The box for a drone's four battery packs is a cross in plan, and this part lines one of its inner corners, from one bay's mouth to the next; two per craft, 300 a year. Taking the box's centre and the floor's top as datum, its inner faces lie 77 from the centre lines, it ends at mouths 218 and 182 out, and the roof is 106.5 up. Floor and roof have slots of 16.5 x 2 mm, centred at 100, 150 and 200 on the long side and 100 and 160 on the short one. At the long side's mouth a door hinge is riveted on, 3 mm rivets at 210.7 out and 17.25, 53.25 and 89.25 up. At the short side's mouth two 5 mm door bolts must catch, 188.5 out, 27 and 79 up. It carries about 42 N of packs, which need cooling air.

One bent sheet does the work of two walls and closes the corner without a seam. I cut it by laser from 1.5 mm 5052-H32, which takes a 2 mm inside radius without cracking, and fold it once.

Tabs 16 mm wide stand 1.5 mm proud above and below, through the slots of floor and roof, where they are welded. They place the wall, so the welder needs no measuring.

The door's hardware costs no extra pieces. Three 3.2 mm holes at the long end take the hinge's rivets. The short end grows two ears, 12 mm high and 12 long, each with a 6 mm hole that catches a 5 mm bolt with some play.

Upright slots, 6 x 40 mm, let air past the packs: five in the long side and three in the short one. The strips between them are 15 mm wide, ample for 42 N.

The model, in build123d:

```python
"""Right wall."""

from build123d import *

X = Vector(1, 0, 0)
Y = Vector(0, 1, 0)
SMALL_RIVET_HOLE = 3.2
SHEET, BEND_R = 1.5, 2
BAY_H = 106.5
BAY_HALF = 77
BAY_X = 218
BAY_Y = 182
TAB_W = 16
TABS_X, TABS_Y = (100, 150, 200), (100, 160)
WALL_SLOTS_X, WALL_SLOTS_Y, WALL_SLOT = (100, 121, 142, 163, 184), (104, 125, 146), (14, 54, 6)
KNUCKLE_R = 2.2
HINGE_RIVETS, HINGE_RIVET_OUT = (-36, 0, 36), 11
LATCH_Z = (27, 79)
LATCH_RISE = 5
EAR_HALF, EAR_OUT, EAR_HOLE = 6, 12, 6


def cut_circles(points, d, mode=Mode.SUBTRACT):
    """Round holes in the sketch in hand."""
    with Locations(*points):
        Circle(d / 2, mode=mode)


BEND_AT = BAY_HALF + SHEET + BEND_R
HINGE_AXIS = (-BAY_HALF - SHEET - KNUCKLE_R, -SHEET - KNUCKLE_R, BAY_H / 2)  # in a door's frame: x to the right, -y outward


def wall_leg(end, tabs, slots, hinged):
    """One leg of a wall, flat, from its bend out to the bay's mouth. The mouth carries a door's hinge, or the ears for its bolts."""
    low, high, width = WALL_SLOT
    with BuildSketch() as leg:
        Polygon((BEND_AT, 0), (end, 0), (end, BAY_H), (BEND_AT, BAY_H), align=None)
        with Locations(*[(u, BAY_H / 2) for u in tabs]):
            Rectangle(TAB_W, BAY_H + 2 * SHEET)
        with Locations(*[(u, (low + high) / 2) for u in slots]):
            SlotOverall(high - low, width, rotation=90, mode=Mode.SUBTRACT)
        if hinged:
            cut_circles([(end - HINGE_AXIS[1] - HINGE_RIVET_OUT, BAY_H / 2 + z) for z in HINGE_RIVETS], SMALL_RIVET_HOLE)
        else:
            with Locations(*[(end, z) for z in LATCH_Z]):
                SlotOverall(2 * EAR_OUT, 2 * EAR_HALF)
            cut_circles([(end + SHEET + LATCH_RISE, z) for z in LATCH_Z], EAR_HOLE)
    return leg.sketch


def wall_legs(hand):
    return wall_leg(BAY_X, TABS_X, WALL_SLOTS_X, hand < 0), wall_leg(BAY_Y, TABS_Y, WALL_SLOTS_Y, hand > 0)


hand = -1

long, short = wall_legs(hand)
with BuildPart() as wall:
    extrude(Plane.XZ.offset(-hand * BAY_HALF) * long, SHEET, dir=Y * hand)
    extrude(Plane((BAY_HALF, 0, 0), x_dir=Y * hand, z_dir=X * hand) * short, SHEET, dir=X)
    with BuildSketch():
        with Locations((BEND_AT, hand * BEND_AT)):
            Circle(BEND_R + SHEET)
            Circle(BEND_R, mode=Mode.SUBTRACT)
            Rectangle(10, 10, align=(Align.MAX, Align.MAX if hand > 0 else Align.MIN), mode=Mode.INTERSECT)
    extrude(amount=BAY_H)

result = wall.part
```
